A thin ball bearing, 100 mm outside, supports one arm of a robot wrist's bend joint. Its outer ring floats 1 mm either way in its bore, and this part must keep it from walking out. The ring's upper face lies 1 mm below the face of a round boss, 130 mm across, and the ring's inner edge is at 93 mm diameter. The boss has four M6 threads on a 57 mm radius, 90° apart. Inside, an 85 mm disc turns with the joint at the same height as this part, and from 43 mm radius outward a cable carrier sweeps past 8.2 mm above the boss face; screw heads must pass under it too. Axial load is only the bearing's friction in its bore. The room is closed and dry. Plan for 1,200 a year.

A flat ring does this, laser-cut from 3 mm stainless 304 and tumbled.

Its 94 mm bore covers 3 mm of the outer ring all round. It stays clear of the bearing's moving parts and leaves 4.5 mm to the disc that turns inside it. Outside it measures 128 mm, 1 mm inside the boss's edge. The four holes are 6.6 mm.

Height is the tight direction. With 3 mm of plate and a 3.3 mm button head, 1.9 mm remains under the sweeping carrier; a 6 mm cap head would strike it. The ring rests on the boss and not on the bearing, so the 1 mm of float is kept and the bearing isn't preloaded against the reducer at the other end of the joint.

The part in CadQuery (millimetres):

```python
"""Bearing retainer."""

import math
import cadquery as cq


def polar(r, angle, x=0, y=0):
    return x + r * math.cos(math.radians(angle)), y + r * math.sin(math.radians(angle))


def circle_of(r, count, start=0):
    return [polar(r, start + 360 * k / count) for k in range(count)]


free = {4: 4.5, 6: 6.6, 8: 9, 12: 13.5}  # clearance holes
retainer_d, retainer_bore, retainer_thick, retainer_screws = 128, 94, 3, circle_of(57, 4, 45)

result = (
    cq.Workplane("XY")
    .circle(retainer_d / 2)
    .circle(retainer_bore / 2)
    .pushPoints(retainer_screws)
    .circle(free[6] / 2)
    .extrude(retainer_thick)
)
```
